A log splitter's control valve stands above the beam behind an upright end plate, and needs a guard against falling wood.

Datum: x rearward from the plate's back, z up from the beam's top, y from the middle.

- Valve: x 150 to 328, up to z 108.
- Two hose nuts, 27 mm across flats, leave sideways at x 240, z 73. The hoses are already connected when the guard goes on from above.
- Lever: 15 mm thick, pivots at x 171, z 59, tilts 20° fore and aft.
- Two braces, outer faces 113 mm apart, with holes for through bolts M10 at x 15, z 30 and 100.
- A 12 mm plate lies on the braces from z 121, reaching to x 37.
- Two feet, 42 mm long and 11 mm high, are welded to the guard at the beam's end, x 345.
- Outdoors. 2,000 a year.

A deep U of 2 mm DC01 sheet covers the valve on three sides and needs only laser cutting and two bends. It is 118 mm wide outside, so it slips over the braces with 0.5 mm a side. Its roof is 124 mm above the beam, 14 mm clear of the valve inside. The second side is bent under a gooseneck punch, because the first already stands up.

Each side has a 45 mm wide arch, open at the bottom, so the cover drops over the connected hoses. The roof has a slot 86 × 20 mm. At roof height the lever swings about 24 mm each way, and 2.5 mm remain beside it.

The roof starts at x 40, 3 mm behind the plate on the braces, with small reliefs where the bends end. Four 11 mm holes take the two through bolts. At the tail the sides stop 11 mm above the beam, on the welded feet.

The model, in CadQuery:

```python
"""Valve cover. Here x starts 855 mm ahead of the plate's back; y and z start at the brief's datum."""

import cadquery as cq

BEAM_L = 1200
BEAM_TOP = 631
NEST = 0.5
M10_HOLE = 11
REAR_X = 843
PLATE_T = 12
GUSSET_W = 113
GUSSET_HOLES = ((15, 30), (15, 100), (80, 30))
LEVER_X = 1026
COVER_X, COVER_TOP, COVER_T, COVER_SKIRT, COVER_NOSE = REAR_X + PLATE_T + 2, 755, 2, 640, 38
COVER_W = GUSSET_W + 2 * (NEST + COVER_T)
ARCH_X, ARCH_W, ARCH_TOP = 1098, 45, 743
COVER_FOOT_L = 42
COVER_FOOT_H = 11


def outline(*corners):
    """A polygon through corners (x, y) or (x, y, radius)."""
    points = [c[:2] for c in corners]
    shape = cq.Sketch().polygon(points + points[:1])
    for x, y, r in (c for c in corners if len(c) > 2):
        shape = shape.reset().vertices(cq.selectors.NearestToPointSelector((x, y, 0))).fillet(r)
    return shape.reset()


t, h, tab = COVER_T, COVER_TOP - BEAM_TOP, BEAM_L - COVER_FOOT_L
skirt, arch, nose = COVER_SKIRT - BEAM_TOP, ARCH_W / 2, COVER_X + COVER_NOSE

# an inverted U, bent to an inside radius of t
inside = (
    cq.Workplane("YZ", origin=(COVER_X, 0, (h - t) / 2))
    .rect(COVER_W - 2 * t, h - t)
    .extrude(BEAM_L - COVER_X)
    .edges("|X and >Z")
    .fillet(t)
)
channel = (
    cq.Workplane("YZ", origin=(COVER_X, 0, h / 2))
    .rect(COVER_W, h)
    .extrude(BEAM_L - COVER_X)
    .edges("|X and >Z")
    .fillet(2 * t)
    .cut(inside)
)

side = outline(
    (COVER_X, skirt, 8), (ARCH_X - arch, skirt, 20),
    (ARCH_X - arch, ARCH_TOP - BEAM_TOP, arch - 0.5), (ARCH_X + arch, ARCH_TOP - BEAM_TOP, arch - 0.5),
    (ARCH_X + arch, skirt - 3, 8), (tab - 4, skirt - 3), (tab - 4, skirt + 5, 1.9), (tab, skirt + 5, 1.9),
    (tab, COVER_FOOT_H), (BEAM_L, COVER_FOOT_H), (BEAM_L, h), (nose, h),
    (nose, h - 10, 1.9), (nose - 4, h - 10, 1.9), (nose - 4, h - 6), (COVER_X, h - 6, 10),
)
profile = cq.Workplane("XZ").placeSketch(side).extrude(COVER_W, both=True)
holes = (
    cq.Workplane("XZ")
    .pushPoints([(REAR_X + PLATE_T + x, z) for x, z in GUSSET_HOLES[:2]])
    .circle(M10_HOLE / 2)
    .extrude(COVER_W, both=True)
)
slot = cq.Workplane("XY", origin=(LEVER_X - 4, 0, h)).slot2D(86, 20).extrude(-t)

result = channel.intersect(profile).cut(holes).cut(slot)
```
